This is the walking robot's body. We need one a year. Datum: the hip mounting plane, midway between the legs, 15 mm above the hip axis line; x sideways, y back, z up.

- Hips: M3 studs at (±35.5, ±7) and (±42.5, 0), standing 10 mm above the plane. A stalled hip puts 1.96 N m on its three, about x.
- Six servo leads enter at the datum. The two hip leads, 3 mm thick, come from the front, and the thighs swing 2.5 mm below the plane.
- Rear wall, outer face at y = 29: circuit board on M3 screws at x = -13 and 60, z = 29.5 and 85.5; two 20 mm snap-in switches at x = -31 and -61.5, z = 70.5.
- The board's USB socket faces up at x = 41, y = 13; its plug is 10.6 × 8.5 mm.
- The open front takes a cover, with a lip that enters 1.5 mm, on four 2.9 mm tapping screws, at x = ±68.5, z = 8.5 and 86.5.
- A sensor head comes on top later: four M3 on a 14 mm circle.
- Height: 120 mm at most. Indoor use.

For a single copy a mould is out of the question, so I print the box in ABS, on its back with the open side up. Nearly all the walls then stand without support.

The hips decide the bottom wall. Studs 14 mm apart turn 1.96 N m into 140 N at most, and the wall bends across its layers. At 4.5 mm it has 2.25 times the bending strength of the other three side walls, at 3 mm.

A 3 mm lead doesn't fit in the 2.5 mm above the thighs. Two grooves, 2.5 mm deep, run forward and outward from the lead hole, each with a pair of slots for a cable tie. The hole is 16 mm wide and eased outside, where leads bend and slide.

The box is 154 × 95 × 50 mm. Corner bosses, webbed to both walls, take the cover's screws in 2.4 mm pilots. The USB slot is 11.5 × 9.5 mm, about 1 mm over the plug. The switch holes are drawn 0.15 mm over size, because upright printed holes come out small.

The model, in FreeCAD:

```python
"""Box, on its back as printed.

The origin is the middle of the rear wall's outer face; on the robot x runs sideways, y up and z forward.
The brief's datum is at (0, -47.5, 29) here.
"""

import math
import FreeCAD as App
import Part
from FreeCAD import Vector

BORE = 8  # middle hole of the pattern, unless another is given
M3_CLEAR = 3.4
M3_CLOSE = 3.1  # drilled in a jig, where the screws also square two parts
PATTERN_R = 7  # 25T disc horn standard: four M3 on a circle of 14
BOX_W, BOX_H, BOX_D = 154, 95, 50
BOX_WALL, BOX_BACK, BOX_R, BOX_EDGE_R = 3, 2.25, 3, 2
HIP_WALL = 4.5  # the bottom wall bears a stalled hip across its printed layers
BOX_BACK_Y = 29  # behind the hip axes
RIB_T, RIB_H, RIB_PITCH, RIBS_LONG, RIBS_SHORT = 1, 2, 4, 30, 16
LID_LIP = 1.5
BOSS_D, BOSS_INSET, BOSS_PILOT, BOSS_WEB = 8, 8.5, 2.4, 2
BOSSES = [(x * (BOX_W / 2 - BOSS_INSET), y * (BOX_H / 2 - BOSS_INSET)) for x in (-1, 1) for y in (-1, 1)]
LEAD_HOLE, LEAD_EASE = 16, 3.5
GROOVE_L, GROOVE_W, GROOVE_DEEP, GROOVE_ANGLE = 20, 9, 2.5, 40  # under the box, from the lead hole forward and outward: the hip leads cross the thighs in these
GROOVE_TIE, TIE_SLOT = 16, (3.2, 1.6)  # from the middle of the lead hole
PRINTED_SMALL = 0.15  # what an upright printed hole loses
USB_SLOT = (11.5, 9.5)  # passes a USB Mini-B plug's 10.6 x 8.5 body
SWITCH_HOLE = 20
SWITCHES = [(-31, 23), (-61.5, 23)]  # servos, controller
BOARD_T = 1.6
BOARD_AT = (23.5, 10)
BOARD_HOLES = [(x * 36.5, y * 28) for x in (-1, 1) for y in (-1, 1)]  # each 3.5 in from the board's edges
SPACER = 3
BOARD_Z = BOX_BACK + SPACER
GRID = 2.54
HEADER_BASE = 2.5
SOCKET_H = 8.5
USB_H = 4
NANO_LIFT = SOCKET_H + HEADER_BASE
NANO_AT = (7 * GRID, 1.5 * GRID)
HIP_LEAD_D = 3
LEG_X = 35.5
HIP_BOLTS = [(s * (LEG_X + x), y) for s in (1, -1) for x, y in ((0, -PATTERN_R), (0, PATTERN_R), (PATTERN_R, 0))]


def ring_of_four(x=0, y=0):
    return [(x + PATTERN_R, y), (x, y + PATTERN_R), (x - PATTERN_R, y), (x, y - PATTERN_R)]


def pattern(x=0, y=0, middle=BORE, small=M3_CLOSE):
    """A middle hole and the four round it, as (x, y, diameter)."""
    return [(x, y, middle), *[(*p, small) for p in ring_of_four(x, y)]]


WALLS = {1: BOX_WALL, -1: HIP_WALL}


def wall_plane(side, x, z):
    """On the inside of the top (1) or bottom (-1) wall, facing into the box."""
    return App.Placement(Vector(x, side * (BOX_H / 2 - WALLS[side]), z), App.Rotation(Vector(1, 0, 0), side * 90))


def placed(shape, placement):
    return shape.transformed(placement.toMatrix())


def upright(x, y, w, h):
    """A rib or web centred on (x, y), from the back to the lid's seat."""
    return Part.makeBox(w, h, seat - BOX_BACK, Vector(x - w / 2, y - h / 2, BOX_BACK))


def slot_wire(length, r, z):
    """A slot along x, its first end centred on the z axis."""
    return Part.Wire([
        Part.LineSegment(Vector(0, -r, z), Vector(length, -r, z)).toShape(),
        Part.Arc(Vector(length, -r, z), Vector(length + r, 0, z), Vector(length, r, z)).toShape(),
        Part.LineSegment(Vector(length, r, z), Vector(0, r, z)).toShape(),
        Part.Arc(Vector(0, r, z), Vector(-r, 0, z), Vector(0, -r, z)).toShape(),
    ])


def rectangle_wire(w, h, z):
    x, y = w / 2, h / 2
    return Part.makePolygon([Vector(-x, -y, z), Vector(x, -y, z), Vector(x, y, z), Vector(-x, y, z), Vector(-x, -y, z)])


GROOVES = [wall_plane(-1, 0, BOX_BACK_Y) * App.Placement(Vector(0, 0, 0), App.Rotation(Vector(0, 0, 1), side * GROOVE_ANGLE - 90)) for side in (1, -1)]  # x runs along each, z into the box
WALL_HOLES = [  # wall, x, z, diameter
    *[(-1, x, BOX_BACK_Y - y, M3_CLOSE) for x, y in HIP_BOLTS],
    (-1, 0, BOX_BACK_Y, LEAD_HOLE),
    *[(1, *hole) for hole in pattern(0, BOX_D / 2, M3_CLEAR, M3_CLEAR)],  # for a head, later
]
RIB_CLEARINGS = [(-1, -LEG_X, BOX_BACK_Y, 23), (-1, LEG_X, BOX_BACK_Y, 23), (-1, 0, BOX_BACK_Y, LEAD_HOLE + 1), (1, 0, BOX_D / 2, 22)]  # ribs are cut back round the holes

inner_w, inner_h, seat = BOX_W - 2 * BOX_WALL, BOX_H - 2 * BOX_WALL, BOX_D - LID_LIP
box = Part.makeBox(BOX_W, BOX_H, BOX_D, Vector(-BOX_W / 2, -BOX_H / 2, 0))
box = box.makeFillet(BOX_R, [e for e in box.Edges if abs(e.CenterOfMass.z - BOX_D / 2) < 0.01])
box = box.makeFillet(BOX_EDGE_R, [e for e in box.Edges if e.CenterOfMass.z < 0.01])
box = box.cut(Part.makeBox(inner_w, inner_h, BOX_D, Vector(-inner_w / 2, -inner_h / 2, BOX_BACK)))

# card ribs and lid bosses
thicker = HIP_WALL - BOX_WALL
ribs = [upright(0, -(inner_h / 2 - thicker / 2), RIBS_LONG * RIB_PITCH, thicker)]
for side, wall in WALLS.items():
    for i in range(RIBS_LONG):
        ribs.append(upright((i - (RIBS_LONG - 1) / 2) * RIB_PITCH, side * (BOX_H / 2 - wall - RIB_H / 2), RIB_T, RIB_H))
for side in (-1, 1):
    for i in range(RIBS_SHORT):
        ribs.append(upright(side * (inner_w - RIB_H) / 2, (i - (RIBS_SHORT - 1) / 2) * RIB_PITCH, RIB_H, RIB_T))
for x, y in BOSSES:  # webs tie each boss to both walls
    ribs.append(Part.makeCylinder(BOSS_D / 2, seat - BOX_BACK, Vector(x, y, BOX_BACK)))
    ribs.append(upright(x, math.copysign(inner_h / 2 - RIB_H / 2, y), BOSS_WEB, BOSS_WEB))
    ribs.append(upright(math.copysign(inner_w / 2 - RIB_H / 2, x), y, BOSS_WEB, BOSS_WEB))
box = box.multiFuse(ribs).removeSplitter()

cuts = [Part.makeCylinder(BOSS_PILOT / 2, 14, Vector(x, y, seat - 14)) for x, y in BOSSES]
for side, x, z, d in WALL_HOLES:
    cuts.append(placed(Part.makeCylinder(d / 2, WALLS[side], Vector(0, 0, -WALLS[side])), wall_plane(side, x, z)))
ease = Part.makeCone(LEAD_HOLE / 2 + LEAD_EASE, LEAD_HOLE / 2, LEAD_EASE, Vector(0, 0, -HIP_WALL))
cuts.append(placed(ease, wall_plane(-1, 0, BOX_BACK_Y)))  # eased where the leads bend and slide
for groove in GROOVES:
    channel = Part.makeLoft([
        slot_wire(GROOVE_L, GROOVE_W / 2, -HIP_WALL),
        slot_wire(GROOVE_L, GROOVE_W / 2 - GROOVE_DEEP, -HIP_WALL + GROOVE_DEEP),
    ], True, True)
    cuts.append(placed(channel, groove))
    for s in (-1, 1):
        y = s * (HIP_LEAD_D + TIE_SLOT[1]) / 2
        tie = Part.makeBox(*TIE_SLOT, HIP_WALL, Vector(GROOVE_TIE - TIE_SLOT[0] / 2, y - TIE_SLOT[1] / 2, -HIP_WALL))
        cuts.append(placed(tie, groove))
    cuts.append(placed(Part.makeCone(3.6, 3.6 + RIB_H + 0.2, RIB_H + 0.2, Vector(GROOVE_TIE, 0, 0)), groove))  # ribs are cut back round the tie
for side, x, z, d in RIB_CLEARINGS:
    cuts.append(placed(Part.makeCone(d / 2, d / 2 + RIB_H + 0.2, RIB_H + 0.2), wall_plane(side, x, z)))
usb = wall_plane(1, BOARD_AT[0] + NANO_AT[0], BOARD_Z + BOARD_T + NANO_LIFT - USB_H / 2)
cuts.append(placed(Part.makeBox(*USB_SLOT, BOX_WALL, Vector(-USB_SLOT[0] / 2, -USB_SLOT[1] / 2, -BOX_WALL)), usb))
flare = RIB_H + 0.2
cuts.append(placed(Part.makeLoft([
    rectangle_wire(USB_SLOT[0], USB_SLOT[1] + 2, 0),
    rectangle_wire(USB_SLOT[0] + 2 * flare, USB_SLOT[1] + 2 + 2 * flare, flare),
], True, True), usb))
for x, y in SWITCHES:
    cuts.append(Part.makeCylinder((SWITCH_HOLE + PRINTED_SMALL) / 2, BOX_BACK, Vector(x, y, 0)))
for x, y in BOARD_HOLES:
    cuts.append(Part.makeCylinder(M3_CLEAR / 2, BOX_BACK, Vector(BOARD_AT[0] + x, BOARD_AT[1] + y, 0)))
cuts.append(Part.makeCylinder(2.25, 0.4))  # dimple in the middle of the back
for tool in cuts:
    box = box.cut(tool)

result = box.removeSplitter()
Part.show(result)
```
